- Two identical pieces close round the joint between a drone's leg and its skid; this is one of them.
- Datum: the point where the two tubes' axes cross, at a right angle.
- Skid: 18 mm tube, running through. Two M3 bolts cross it 17 mm either side of the datum.
- Leg: 18 mm tube with a 15 mm bore, ending 10 mm from the datum. One M3 bolt crosses it at 30 mm.
- All bolts stand square to the plane of the tubes. They are 30 mm long under the head, lock nut included.
- Landing pushes 200 N down each leg; skids also catch and twist in stubble.
- Wet soil, chemicals and frost.
- 3,200 pieces a year. Dealers replace them in the field.

At 3,200 a year a simple two-part mould pays, and making both halves alike means one cavity and one spare. Glass-filled nylon takes knocks and doesn't corrode against the tubes.

Each half is a trough, 24 mm across outside, which leaves 3 mm of wall over the skid. It runs 52 mm along the skid and 40 mm up the leg. The halves stop 0.8 mm apart, so the bolts grip the tubes before the plastic meets. The leg's end rests on a step where the bore narrows to 15 mm: 200 N on 78 mm² is under 3 MPa, and the bolt is spared.

A 2.6 mm web fills both inner corners, against twisting. Bosses bring the stack to 25 mm under the bolt's head, which leaves 5 mm for the lock nut. Every surface opens towards the parting face, so no side cores are needed.

The part in CadQuery (millimetres):

```python
"""Tee half."""

import cadquery as cq

M3_CLEAR = 3.4
LEG_D = 18
LEG_BORE = 15
LEG_FOOT = 10
TEE_D, TEE_RUN, TEE_STEM, TEE_GAP, TEE_BOSS, TEE_WEB = 24, 52, 40, 0.4, (8, 12.5), (22, 3)
TEE_BOLT_RUN, TEE_BOLT_STEM = 17, 30

TEE_HOLES = [(-TEE_BOLT_RUN, 0), (TEE_BOLT_RUN, 0), (0, TEE_BOLT_STEM)]


def tee_room():
    run = cq.Workplane("YZ").circle(LEG_D / 2).extrude(TEE_RUN / 2 + 5, both=True)
    stem = cq.Workplane("XZ", origin=(0, LEG_FOOT, 0)).circle(LEG_D / 2).extrude(-TEE_STEM)
    bore = cq.Workplane("XZ").circle(LEG_BORE / 2).extrude(-TEE_STEM)
    return run.union(stem).union(bore)


r, room, (boss, seat), (web, web_t) = TEE_D / 2, tee_room(), TEE_BOSS, TEE_WEB

run = (
    cq.Workplane("XY")
    .polyline([(-TEE_RUN / 2, 0), (0.5 - TEE_RUN / 2, r), (TEE_RUN / 2 - 0.5, r), (TEE_RUN / 2, 0)])
    .close()
    .revolve(360, (0, 0, 0), (1, 0, 0))
)
stem = (
    cq.Workplane("XY")
    .polyline([(0, 0), (r - 0.2, 0), (r - 0.2, TEE_STEM - 0.5), (0, TEE_STEM)])
    .close()
    .revolve(360, (0, 0, 0), (0, 1, 0))
)
webs = (
    cq.Workplane("XY")
    .polyline([(-web, r - 2), (web, r - 2), (r - 2, web + r - 2), (2 - r, web + r - 2)])
    .close()
    .extrude(web_t, taper=2)
)
cone = cq.Solid.makeCone(boss / 2 + 0.4, boss / 2, seat)
bosses = cq.Workplane("XY").pushPoints(TEE_HOLES).eachpoint(lambda loc: cone.moved(loc))
holes = cq.Workplane("XY").pushPoints(TEE_HOLES).circle(M3_CLEAR / 2).extrude(seat + 1)
upper = cq.Workplane("XY", origin=(0, 0, TEE_GAP)).box(
    2 * TEE_RUN, 4 * TEE_STEM, TEE_D, centered=(True, True, False)
)

tee = run.union(stem).union(webs).union(bosses).cut(room).cut(holes).intersect(upper)

result = tee
```
